- Job: hold the welding torch on a robot's last axis.
- Behind it (datum face): a reducer output 52 mm across, with a 20 mm spigot 3 mm high, eight M3 threads 7 mm deep on 36, and on the same circle, midway between two threads, a slip hole 6 mm deep for a 3 mm clocking dowel.
- In front: ISO 9409-1-40-4-M6, that is four M6 on 40, a 6 mm dowel on 40 and a 25 H7 recess.
- The tool face should stand within 15 mm of the reducer: every millimetre adds to the wrist's load.
- Torque 12 N m rated, 37 N m peak; tool 8 kg, its centre of mass 60 mm in front and 60 mm off the axis.
- Tools are changed often, among spatter and dust.
- The axis must be zeroed with a 4 mm key, which also enters a notch in the fixed cap 2 mm behind the datum face, on the clocking dowel's side.

Tools come and go on four M6 threads, so the flange is 42CrMo4, in which threads outlast those in aluminium.  It is turned from bar, drilled and reamed, then plated with chemical nickel against rust, which coats holes as evenly as faces. A coat of 0.01 mm takes 0.02 mm off a hole's diameter, more than the whole 0.012 mm tolerance of 6 H7, so the holes are reamed, and the recess and the spigot's bore turned, larger by twice the coat, and come to size when plated.

Two bolt circles, 36 and 40 mm, nearly coincide. I turn the eight M3 screws 22.5° from the M6 holes and the tool dowel, which leaves 1.6 mm between each counterbore and its neighbour.

The M3 heads bear 7 mm from the reducer, so M3 x 12 screws enter it 5 mm. With the heads sunk below the tool face, the flange comes to 13.5 mm thick. At 63 mm across it is wider than the standard's 50, so tools must centre on the recess. The M6 threads go right through, so a tool screw may enter 13.5 mm at most. The 3 mm dowel is pressed in here, so no press force reaches the reducer's bearing. A 4 mm notch in the rim takes the zeroing key.

The model, in build123d:

```python
"""Tool flange."""

import math
from functools import cache
from types import SimpleNamespace as Sizes
from build123d import *

SHOULDER_X, SHOULDER_Z = -160, 450
ARM_L = 625  # shoulder to elbow
ROLL_Z = 215  # elbow to roll axis
FLANGE_L = 128  # wrist centre to tool face
MOTOR_Y = -22  # flanges of the shoulder and elbow motors
LEAD = 0.8  # lead-in of bores and spigots
PRESS = 0.03
CLEAR = {2: 2.4, 3: 3.4, 4: 4.5, 5: 5.5, 6: 6.6, 8: 9, 10: 11, 12: 13.5}
SINK = {3: 6.2, 4: 8, 5: 9.5}  # counterbores
CASE_END_Z = 82
HUB_Z = 85
BASE_H = 163
TURRET_Z = 165
BARREL_X = (-238, -67)
FORK_R = 54
NECK = ((322, 47), (378, 79), 395)  # x and radius of the cone; end of the skirt
WRIST_Y = 57
NOSE_L = 22
FLANGE_D, TOOL_PCD, TOOL_RECESS, TOOL_SCREW, TOOL_DOWEL = 63, 40, (25, 4), 6, 6  # bolt circle, recess and dowel of ISO 9409-1-40-4-M6
WRIST_UNIT = Sizes(od=78, flange=8, pcd=70, screws=8, thread=9, body=60, output=52, out_z=24, out_pcd=36, spigot=20, shaft=8, shaft_l=26, ratio=50)
TWIST_SEAT_X = -82.5
WRIST_DOWEL, WRIST_DOWEL_AT = (3, 10), (0, -WRIST_UNIT.out_pcd / 2)  # clocks each output
SHOULDER = Pos(SHOULDER_X, MOTOR_Y, SHOULDER_Z) * Rot(-90, 0, 0)
FORWARD = Location(Plane((0, 0, 0), (0, -1, 0), (-1, 0, 0)))  # z along -x
BACKWARD = Location(Plane((0, 0, 0), (0, 1, 0), (1, 0, 0)))  # z along +x
FAR = Rot(-90, 0, 0)
FLIP = Rot(180, 0, 0)
ELBOW_JOINT = Pos(0, MOTOR_Y, 0) * FAR  # in the elbow
ROLL_SEAT = Pos(BARREL_X[0], 0, ROLL_Z) * FORWARD
WAIST_ZERO, WAIST_KEY, KEY = Rot(0, 0, 185.5), 8, 4
ZERO = Sizes(
    base=(WAIST_ZERO * Pos(0, 0, BASE_H), 157, 172, WAIST_KEY), turret=(WAIST_ZERO * Pos(0, 0, TURRET_Z) * FLIP, 157, 166, WAIST_KEY),
    cheek=(SHOULDER * Rot(0, 0, 180) * Pos(0, 0, CASE_END_Z), 90, 104, KEY), shoulder_hub=(Rot(0, 0, -90) * Pos(0, 0, HUB_Z) * FLIP, 86, 99, KEY),
    elbow_hub=(Pos(ARM_L, 0, HUB_Z) * FLIP, 60, 72, KEY), drum=(ELBOW_JOINT * Rot(0, 0, -90) * Pos(0, 0, CASE_END_Z), 67, 82, KEY),
    barrel=(ROLL_SEAT * Rot(0, 0, 180), 68, 84, KEY), skirt=(Pos(NECK[2], 0, 0) * BACKWARD, 62, 84, KEY),
    fork=(Pos(-FORK_R, 0, 0) * FORWARD * Rot(0, 0, 180), 66, 58, KEY), wrist=(Pos(0, WRIST_Y, 0) * FAR * Rot(0, 0, 180), 44, 80, KEY),
    nose=(Pos(0, 0, NOSE_L) * Rot(0, 0, -90), 27, 44, KEY), flange=(Rot(0, 0, -90) * FLIP, 26, 35, KEY))


def rod(d, z0, z1, mode=Mode.ADD):
    """A cylinder from z0 to z1 at each current location."""
    with Locations((0, 0, (z0 + z1) / 2)):
        Cylinder(d / 2, abs(z1 - z0), mode=mode)


def bore(d, z0, z1):
    rod(d, z0, z1, Mode.SUBTRACT)


def block(x0, x1, y0, y1, z0, z1, mode=Mode.ADD):
    with Locations(((x0 + x1) / 2, (y0 + y1) / 2, (z0 + z1) / 2)):
        Box(abs(x1 - x0), abs(y1 - y0), abs(z1 - z0), mode=mode)


def half_section(*points):
    """(radius, z) points, to revolve about Z."""
    with BuildSketch(Plane.XZ) as section:
        Polygon(*points, align=None)
    return section.sketch


@cache
def turned(*points):
    with BuildPart() as solid:
        revolve(half_section(*points), Axis.Z)
    return solid.part


def seat(d, z0, z1):
    """A bore from its mouth at z0 to z1, with a lead-in."""
    r, way = d / 2, math.copysign(LEAD, z1 - z0)
    add(turned((0, z0), (r + LEAD, z0), (r, z0 + way), (r, z1), (0, z1)), mode=Mode.SUBTRACT)


def zero_notch(place, r0, r1, width):
    with Locations(place):
        block(r0, r1, -width / 2, width / 2, -width, 1, Mode.SUBTRACT)
        with Locations((r0, 0)):
            bore(width, -width, 1)


def circle(pcd, count, start=None):
    """Points of a bolt circle; they straddle the axes unless a start is given."""
    start = 180 / count if start is None else start
    return [polar(pcd / 2, start + 360 * k / count) for k in range(count)]


def polar(r, angle):
    return r * math.cos(math.radians(angle)), r * math.sin(math.radians(angle))


TOOL_T = FLANGE_L + TWIST_SEAT_X - WRIST_UNIT.flange - WRIST_UNIT.out_z
TOOL_SEAT = 7

r = FLANGE_D / 2
with BuildPart() as flange:
    revolve(half_section((0, 0), (r - 0.5, 0), (r, 0.5), (r, TOOL_T - 1), (r - 1, TOOL_T), (0, TOOL_T)), Axis.Z)
    seat(TOOL_RECESS[0], TOOL_T, TOOL_T - TOOL_RECESS[1])
    seat(WRIST_UNIT.spigot, 0, TOOL_T)
    with Locations(*circle(WRIST_UNIT.out_pcd, WRIST_UNIT.screws)):
        bore(CLEAR[3], 0, TOOL_T)
        bore(SINK[3], TOOL_SEAT, TOOL_T)
    with Locations(*circle(TOOL_PCD, 4)):
        bore(TOOL_SCREW, 0, TOOL_T)
    with Locations((0, TOOL_PCD / 2)):
        bore(TOOL_DOWEL, 0, TOOL_T)
    with Locations(WRIST_DOWEL_AT):
        bore(WRIST_DOWEL[0] - PRESS, 0, WRIST_DOWEL[1] / 2)
    zero_notch(*ZERO.flange)

result = flange.part
```
